- Keeps a chlorine tablet in its holder on the floor of a pool robot's leaf basket, while water passes and dissolves it slowly.
- Holder: a round PP cup, 79 mm across inside at its mouth and 82 mm outside, 38 mm deep, with a 0.6 degree taper inward. It has slots in its floor.
- Tablet: 76 mm across, 30 mm thick. It must go in under the closed cap.
- The owner pulls the cap off with wet fingers each time a tablet is used up. It must stay on when the basket is tipped out.
- A paddle sweeps above, no closer than 18 mm over the cup's mouth.
- Strong chlorine, sun, leaves.
- 20,000 a year.

A cap that is pulled off by hand but survives tipping wants a soft plug, not a thread or a clip. I injection mould it in a TPE with a modulus of about 30 MPa, near 40 Shore D.

A skirt reaches 6 mm into the cup, which leaves 32 mm for the 30 mm tablet. Round the skirt runs a bead 80.7 mm across. At that depth the cup is about 78.9 mm, so the bead is squeezed by 1.8 mm, and only friction holds it. The top is a disc 85 mm across and 2 mm thick, which rests on the cup's rim and overhangs it by 1.5 mm.

A rib across the middle, 40 mm long and 8 mm high, gives the fingers a hold. It tops out 10 mm above the mouth, below the paddle. Six slots, each 40 x 2.5 mm, let water through to the tablet and hold back leaves.

The bead and the grade are set by the basket being tipped out. Upside down the cap carries a new tablet, about 0.25 kg or 2.5 N. A bead 79.7 mm across would strain the skirt, 11 mm² in section, by only 1%. In a soft TPE of 70 Shore A (about 5 MPa) it would press on the cup with 2π x 5 x 0.01 x 11 = 3.5 N in all, and at a wet friction of 0.3 that holds only 1 N. With the bead at 80.7 mm the skirt is 12 mm² in section and the strain is 2.2%. The hold is 0.3 x 2π x 30 x 0.022 x 12 = 15 N, or 7.5 N once the TPE has relaxed by half. Wet fingers that pinch the rib with 40 N can pull with 2 x 0.3 x 40 = 24 N, so the cap still comes off by hand. I choose the grade by its modulus and not by hardness alone, because at 48 MPa a new cap would take all of those 24 N.

The part in build123d (millimetres):

```python
"""Tablet cap."""

import math
from build123d import *

RIB_DRAFT = 0.6
TABLET_D = 79


def tan(degrees):
    return math.tan(math.radians(degrees))


def oblong(u0, u1, v0, v1, r=0):
    return [(u0, v0, r), (u1, v0, r), (u1, v1, r), (u0, v1, r)]


def bends(corners):
    """Each corner with its ways in and out, its turn, and its radius, cut down to what its sides have room for."""
    spots = [Vector(c[0], c[1]) for c in corners]
    sides = [b - a for a, b in zip(spots, spots[1:] + spots[:1])]
    turns = [math.atan2(sides[k - 1].cross(s).Z, sides[k - 1].dot(s)) for k, s in enumerate(sides)]
    radii = [c[2] if len(c) > 2 else 0 for c in corners]
    reach = [r * math.tan(abs(t) / 2) for r, t in zip(radii, turns)]
    room = [min(1, 0.96 * s.length / (reach[k] + reach[(k + 1) % len(sides)] + 1e-9)) for k, s in enumerate(sides)]
    return [(p, sides[k - 1].normalized(), sides[k].normalized(), turns[k], radii[k] * min(room[k - 1], room[k])) for k, p in enumerate(spots)]


def inset(corners, by):
    """The outline moved inward (outward if negative)."""
    rows = bends(corners)
    by *= math.copysign(1, sum(row[3] for row in rows))
    moved = [p + Vector(-(a + b).Y, (a + b).X) * (by / (1 + a.dot(b))) for p, a, b, _, _ in rows]
    return [(q.X, q.Y, r and max(r - by * math.copysign(1, turn), 0.3)) for q, (_, _, _, turn, r) in zip(moved, rows)]


def outline(corners, level, axis="z"):
    """The closed wire at that level along the axis (or at the height that level gives for each x)."""
    def spot(p):
        w = level(p.X) if callable(level) else level
        return {"z": (p.X, p.Y, w), "y": (p.X, w, p.Y), "x": (w, p.X, p.Y)}[axis]
    rows = [(p - a * (t := r * math.tan(abs(turn) / 2)), p + (b - a).normalized() * (r / math.cos(turn / 2) - r) if t else None, p + b * t) for p, a, b, turn, r in bends(corners)]
    edges = []
    for (start, middle, end), after in zip(rows, rows[1:] + rows[:1]):
        if middle is not None:
            edges.append(Edge.make_three_point_arc(spot(start), spot(middle), spot(end)))
        edges.append(Edge.make_spline([spot(end + (after[0] - end) * k / 2) for k in range(3)]) if callable(level) else Edge.make_line(spot(end), spot(after[0])))
    return Wire(edges)


def prism(corners, start, end, draft=0, axis="z"):
    """The outline at start, drawn along the axis to end; its sides lean in by the draft."""
    if draft:
        return Solid.make_loft([outline(corners, start, axis), outline(inset(corners, abs(end - start) * tan(draft)), end, axis)], ruled=True)
    return Solid.extrude(Face(outline(corners, start, axis)), Vector(*(float(axis == a) for a in "xyz")) * (end - start))


def turned(profile):
    """The outline (radius, z) revolved about z."""
    return Solid.revolve(Face(outline(profile, 0, "y")), 360, Axis.Z)


r = TABLET_D / 2
with BuildPart() as cap:
    # the bead is squeezed by 1.8 mm in the cup; this holds a tablet upside down in a TPE of about 30 MPa
    add(turned([(0, 0), (r - 1.8, 0), (r - 1.7, -6), (r - 0.5, -6), (r + 0.85, -4.5), (r + 0.85, -3.5), (r - 0.05, -2.5), (r - 0.02, 0), (r + 3, 0), (r + 3, 2, 0.8), (0, 2)]))
    add(prism(oblong(-1, 1, -20, 20, 0.9), 2, 10, RIB_DRAFT))
    with BuildSketch():
        with Locations(*((s * x, 0) for s in (1, -1) for x in (9, 17, 25))):
            SlotOverall(40, 2.5, rotation=90)
    extrude(amount=2, mode=Mode.SUBTRACT)

result = cap.part
```
